Each closed impeller of a four-stage coolant pump has a back plate, which takes the torque from the shaft and carries the vanes.

- Shaft: 12 mm, with two opposite grooves 4 mm wide, their floors 4.5 mm from the axis.
- The hub is clamped between 16 mm spacers. Plate and spacer together make up the stage pitch of 27 mm.
- Six vanes stand on the inlet side, from 18 to 44.5 mm radius. The plate must cover them.
- Liquid turns upward past the plate's rim, so the plate must stay within 47 mm radius.
- Torque 1.05 N m (a quarter of the motor's 4.2), thrust about 115 N toward the inlet, 3,450 rpm.
- Water-based coolant up to 90 °C.
- 40,000 a year.

A flat disc does this job, and 40,000 a year suits a press tool. It is 304 sheet, which resists the coolant and welds well to thin vanes. One stroke of a compound die cuts the outside and the bore together, which keeps them concentric.

The disc is 90 mm across, 0.5 mm past the vane tips all round. The 12.1 mm bore has two teeth that enter the shaft's grooves. They are 3.9 mm wide, for 0.1 mm of play.

Thickness is settled at the teeth. The torque puts 1,050/(2 × 5.1) = 103 N on each. A tooth bears on about 1.05 mm of groove wall, so 1.5 mm sheet gives 103/(1.05 × 1.5) = 65 MPa, which 304 carries easily. No separate hub is needed, and the spacer takes the other 25.5 mm of the pitch.

The model, in CadQuery:

```python
"""Impeller plate."""

import cadquery as cq

IMPELLER_D = 90
BACK_T = 1.5
SPACER_BORE = 12.1
SPLINE_ANGLES = (90, 270)
SPLINE_W = 4
SPLINE_ROOT = 4.5


def splined_bore():
    splines = (
        cq.Workplane("XY")
        .polarArray(SPLINE_ROOT + 0.1 + SPLINE_W / 2, SPLINE_ANGLES[0], 360, len(SPLINE_ANGLES))
        .rect(SPLINE_W, SPLINE_W - 0.1)
        .extrude(BACK_T)
    )
    return cq.Workplane("XY").circle(SPACER_BORE / 2).extrude(BACK_T).cut(splines)


plate = cq.Workplane("XY").circle(IMPELLER_D / 2).extrude(BACK_T).cut(splined_bore())

result = plate
```
